- Body of a 24 V brush motor: it holds two magnets, closes their magnetic circuit and joins gear case to end cap.
- Datum: motor axis, gear-case end z = 0.
- Magnets: ferrite arcs, 70 mm outside, z 17 to 97, in a fixed angle to the brushes.
- Gear case: 72.9 mm spigot whose end face lies at z 3.4.
- End cap: 73 mm register with a step at z 118.1; its mouth is at z 112.1.
- Gaskets at both joints: 73 x 77.6 mm rings, 2 mm thick, to be squeezed to 1.6.
- Brush holder: a 2 mm disc, 69.7 mm across, flush with the cap's step, with lugs 5.9 mm wide at 90, 215 and 325°. It must not be clamped.
- Two M5 bolts inside the motor draw cap and case together.
- Pressure-washed outdoors. 20,000 a year.

The shell has to conduct flux, so it is steel, and a drawn tube of 77 x 70 mm gives the 3.5 mm wall with little cutting. Only the ends are machined, and powder coating protects the outside.

One end has a 73 mm register, 3.4 mm deep. The other has a 72.9 mm spigot from z 110.5 to 118.1. Both bottom on metal, and the faces outside them stand 1.6 mm apart. So the bolts can be pulled tight while the gaskets keep their squeeze.

Three notches in the spigot's end, 6 mm wide and 2.05 mm deep, take the brush holder's lugs. They are 0.05 mm deeper than the lugs are thick, so the bolt force passes beside them. Their uneven angles allow one position only. The jig for gluing the magnets sits in the same notches, which ties magnets and brushes to one reference and lets the motor run alike both ways.

The model, in OpenSCAD:

```openscad
// Motor shell. Its notches locate the jig that the magnets are glued in, and then the brush holder.

$fn = 180;

EDGE = 0.3;  // broken edges of turned pieces
MOTOR_D = 77;
MOTOR_JOINT = 1.6;
MOTOR_SEAT_Z = 5.5;
SHELL_L = 110.5;
SHELL_Z = MOTOR_SEAT_Z + MOTOR_JOINT;
MOTOR_CAP_Z = SHELL_Z + SHELL_L + MOTOR_JOINT;
SHELL_BORE = 70;
REGISTER_D = 73;
SPIGOT_D = 72.9;
REGISTER_L = 3.4;
HOLDER_SEAT = 6;
HOLDER_Z = MOTOR_CAP_Z + HOLDER_SEAT;
HOLDER_WALL = 2;
LUG_W = 6;
LUG_ANGLES = [90, 215, 325];  // uneven, so that the brush holder fits the shell one way only
SHELL_TOP = HOLDER_Z - SHELL_Z;
eps = 0.01;

// What is revolved about z.
module half_section() {
    polygon([
        // outside, upwards
        [MOTOR_D / 2 - EDGE, 0],
        [MOTOR_D / 2, EDGE],
        [MOTOR_D / 2, SHELL_L - EDGE],
        [MOTOR_D / 2 - EDGE, SHELL_L],
        [SPIGOT_D / 2, SHELL_L],
        [SPIGOT_D / 2, SHELL_TOP - EDGE],
        [SPIGOT_D / 2 - EDGE, SHELL_TOP],
        // bore, downwards
        [SHELL_BORE / 2 + EDGE, SHELL_TOP],
        [SHELL_BORE / 2, SHELL_TOP - EDGE],
        [SHELL_BORE / 2, REGISTER_L + EDGE],
        [SHELL_BORE / 2 + EDGE, REGISTER_L],
        [REGISTER_D / 2, REGISTER_L],
        [REGISTER_D / 2, EDGE],
        [REGISTER_D / 2 + EDGE, 0]
    ]);
}

module lugs(width) {
    for (angle = LUG_ANGLES)
        rotate(angle)
            translate([SHELL_BORE / 2, 0])
                square([10, width], center = true);
}

difference() {
    rotate_extrude() half_section();
    translate([0, 0, SHELL_TOP - HOLDER_WALL - 0.05])
        linear_extrude(HOLDER_WALL + 0.05 + eps) lugs(LUG_W);
}
```
